- Closes the top of a fuse tube, clamps the fuse link's button, passes 100 A from it, and opens to relieve gas on a large fault.
- Datum: the button's seat, 14 mm below the ferrule's rim.
- Thread in the ferrule: M27 x 1.5, from the rim down 11 mm; below it the bore is 25.5 mm.
- Button: 19 mm across, 1.2 to 3 mm thick. It must also bear on a 12.5 mm button. The link's sheath hangs below.
- Gas rises past the button's edge. The cap should open upward at about 15 MPa, and its thread must hold until then.
- Rim: 39 mm outside; nothing may stick out past it.
- Hook ring, part of the ferrule: on one side of the rim, 8.5 mm thick, 20.4 mm from the thread's axis at the rim, curving away from it higher up, and rising 12.5 mm above the rim.
- Changed by a line worker with a spanner.
- Rain, -40 to +40 °C; 20,000 a year plus spares.

Nearly everything here is round or threaded, so I turn it from free-cutting brass bar, then mill the slot and the flats.

The nose is 22 mm across with a 10.5 mm bore. That leaves a bearing 1 mm wide on a 12.5 mm button. A slot across the nose, 8 mm wide and 2.5 mm deep, lets gas into the bore at whatever angle the cap stops.

Inside, a recess 19 mm wide leaves a top only 0.3 mm thick. I estimate that it bursts near 15 MPa; this needs a test, and the thickness needs close control. On the thread's 27 mm circle that pressure makes 8.6 kN, or about 31 MPa in shear over the 6.8 mm of full thread.

The head's underside is 13.3 mm above the nose, and the cap is 16.3 mm long. With a 1.2 mm button the rim is 12.8 mm above the nose, so the head stands 0.5 mm clear and even the thinnest button is clamped first. A head at 12.8 mm would just reach the rim: the least error in depth would leave that button loose, and at 100 A a loose button burns.

The head is 34 mm across, inside the rim, with six flats, 30 mm across, for a socket spanner. With only two flats, an open spanner couldn't turn it all the way round: the hook ring leaves about 6 mm beside a flat, and the jaw of a 30 mm spanner is about 16 mm wide. A socket no more than 40 mm outside goes on from above. It clears the ring by 0.4 mm at the rim and by more higher up. A relief behind the thread lets the tool run out.

The part in CadQuery (millimetres):

```python
"""Cap. z points up from the nose's face, which lies on the button, 1.2 to 3 mm above the button's seat."""

import cadquery as cq

UP = (True, True, False)
TUBE_D = 34
THREAD_D = 27
CAP_L, CAP_HEAD, CAP_NOSE, CAP_RELIEF = 16.3, 3, (22, 3), (24.8, 2.5)  # the head stands 0.5 off the rim on a 1.2 button, so that it is clamped too
CAP_BORE, CAP_SLOT = 10.5, 8  # the nose also clamps the 12.5 button of a small link
BURST_D, BURST_T, BURST_ROOM = 19, 0.3, 6  # the top bursts on a large fault
CAP_FLATS = 30  # across the six flats, for a socket from above

NECK_Z = CAP_L - CAP_HEAD - CAP_RELIEF[1]
CAP_SIDE = [(CAP_NOSE[0] / 2, 0), (CAP_NOSE[0] / 2, CAP_NOSE[1]), (THREAD_D / 2 - 1, CAP_NOSE[1]), (THREAD_D / 2, CAP_NOSE[1] + 1), (THREAD_D / 2, NECK_Z),
            (CAP_RELIEF[0] / 2, NECK_Z), (CAP_RELIEF[0] / 2, CAP_L - CAP_HEAD), (TUBE_D / 2, CAP_L - CAP_HEAD), (TUBE_D / 2, CAP_L)]

top = CAP_L - BURST_T
result = (
    cq.Workplane("XZ")
    .polyline([(0, top), (BURST_D / 2, top), (BURST_D / 2, top - BURST_ROOM), (CAP_BORE / 2, top - BURST_ROOM), (CAP_BORE / 2, 0), *CAP_SIDE, (0, CAP_L)])
    .close()
    .revolve(360, (0, 0), (0, 1))
    .cut(cq.Workplane("XY").box(THREAD_D, CAP_SLOT, CAP_NOSE[1] - 0.5, centered=UP))
    .intersect(cq.Workplane("XY").polygon(6, CAP_FLATS, circumscribed=True).extrude(CAP_L))
)
```
